A spraying drone of up to 92 kg stands on two bent tube legs in front, which lean outward toward the ground. One cross member must keep them from spreading.

- Leg axes: 377.6 mm apart at the height of the member; legs 24 mm in diameter, each leaning 9.5° from square to the member, closer together at the top.
- At each leg a clamp with a 20 mm round bore, level and square to the direction of flight, grips the member. The clamp reaches 44 mm inboard from the leg's axis.
- Load: 250 N along the member, from a 3 g landing on one side.
- Outdoors, with crop chemicals and daily hosing.
- 30,000 a year.

The clamps fix a 20 mm outside diameter, so wall, length and material are left to choose. A solid aluminium bar would weigh about 295 g. A tube with a 1.5 mm wall weighs 82 g, and its 87 mm² sees only 250/87 = 3 MPa. Strength doesn't decide the wall.

I cut it to 348 mm. Each end then stands 14.8 mm from the leg's axis. Because the leg leans, its surface comes closest at the tube's upper edge, where about 1 mm stays free. Some 29 mm of tube lies in each clamp.

The clamps grip by friction, so the tube needs no holes and no end fittings: 6061-T6 tube, sawn square and powder coated against the chemicals.

The part in CadQuery (millimetres):

```python
"""Front brace."""

import cadquery as cq

LEG_WALL = 1.5
BRACE_D = 20
half = 174

result = (
    cq.Workplane("YZ")
    .workplane(offset=-half)
    .circle(BRACE_D / 2)
    .circle(BRACE_D / 2 - LEG_WALL)
    .extrude(2 * half)
)
```
